Behind each rose of a door lever set, one piece passes the lever's turning to the square spindle, winds the return spring and ends the lever's travel. Datum: the lever's axis, x through the two stops, and the piece's face toward the rose.

- Input: the end of a steel sleeve, 20 mm outside and 16.3 mm inside, with four 5.2 mm slots on the x and y axes.
- Output: an 8 mm square spindle, which is staked into the outside piece and must slide through the inside one.
- Stops: 8.2 mm round bosses at x = ±21.5, met at 54 degrees each way.
- Spring legs: inner faces 8 mm apart about +y, 1.2 and 10.8 mm from the face toward the rose. Reach them between the coil, at 16.2 mm radius, and a fixed lug at 21.6 mm.
- A 28 mm washer bears on the back.
- Torque 14 N m; 200,000 openings.
- 200,000 needed yearly, two per set.

All three jobs fit in one stamping, 2.5 mm thick, of case-hardening steel, hardened after forming and zinc plated.

Four curved windows let the sleeve's end through and leave 5.1 mm webs in its slots. At about 9.1 mm radius each web carries 14,000 / (4 x 9.1) = 385 N. The square hole is 8.1 mm, and the metal between its corners and the windows is still 2.5 mm wide, one thickness, which suits the punches.

Opposite the spring's legs, an ear reaches 24.7 mm from the axis. Its two edges are angled so that each lies along a boss at 54 degrees, where the load is 14,000 / 21.5 = 650 N.

On the other side an 8 mm tab bends down between the legs. It reaches 12.4 mm from the plate, past the farther leg, and its outer face at 20.7 mm clears the fixed lug by 0.9 mm at rest. Its outer corners, at 21.1 mm radius, clear the lug by 0.5 mm as they swing past. The round body is 28 mm, to match the washer.

CAD program (OpenSCAD, mm):

```openscad
// Drive plate.

$fn = 96;

play = 0.1;
wall_draft = 1.8;
swing = 54; // of the levers, each way
boss_top = 15;
post_boss_d = 8.2;
spring_lug_w = 8;
key_w = 5;
// drive plate
drive_t = 2.5;
drive_d = 28;
drive_core_d = 16.1;
ear_r = 24.7;
// its spring tab
tab_y = 20.7;
tab_end = 2.8;
tab_bend = 3.8;
spindle_w = 8;
spindle_r = 0.5;
corner_r = 1;
drive_z = boss_top + 2 * play;
slot_w = key_w + 2 * play;
square_hole = spindle_w + play;
bend_y = tab_y - drive_t - tab_bend;
eps = 0.01;

// How far a drafted wall moves over a length.
function lean(length, angle) = length * tan(angle);

function arc(r, from, to, steps = $fn / 4) =
    [for (i = [0:steps]) let (a = from + (to - from) * i / steps) r * [cos(a), sin(a)]];

// The spring tab, from the edge of the flat plate round its bend and down to its end.
module bent_tab() {
    outer = tab_bend + drive_t;
    end = tab_end - drive_z + tab_bend;
    translate([0, bend_y, -tab_bend])
        rotate([90, 0, 90])
            linear_extrude(spring_lug_w, center = true)
                polygon(concat(
                    [[-eps, tab_bend], [-eps, outer]],
                    arc(outer, 90, 0),
                    [[outer, end], [tab_bend, end]],
                    arc(tab_bend, 0, 90)
                ));
}

module ear() {
    apex = (post_boss_d / 2 + lean(drive_t, wall_draft)) / cos(swing); // each edge of the ear meets a post boss at full swing
    ear_x = lean(ear_r, 90 - swing);
    offset(r = corner_r)
        offset(delta = -corner_r)
            intersection() {
                polygon([[0, -apex], [-ear_x, -apex - ear_r], [ear_x, -apex - ear_r]]);
                circle(ear_r);
            }
}

module windows() {
    difference() {
        circle(drive_core_d / 2 + drive_t);
        circle(drive_core_d / 2);
        square([slot_w - play, drive_d], center = true);
        square([drive_d, slot_w - play], center = true);
    }
}

module spindle() {
    offset(r = spindle_r)
        offset(delta = -spindle_r)
            square(square_hole, center = true);
}

// The drive plate up to the bend of its tab.
module drive_flat() {
    linear_extrude(drive_t)
        difference() {
            // rounds the inner corners where the ear and the tab leave the disc
            offset(r = -corner_r)
                offset(delta = corner_r)
                    union() {
                        ear();
                        circle(d = drive_d);
                        translate([-spring_lug_w / 2, 0])
                            square([spring_lug_w, bend_y]);
                    }
            windows();
            spindle();
        }
}

union() {
    drive_flat();
    bent_tab();
}
```
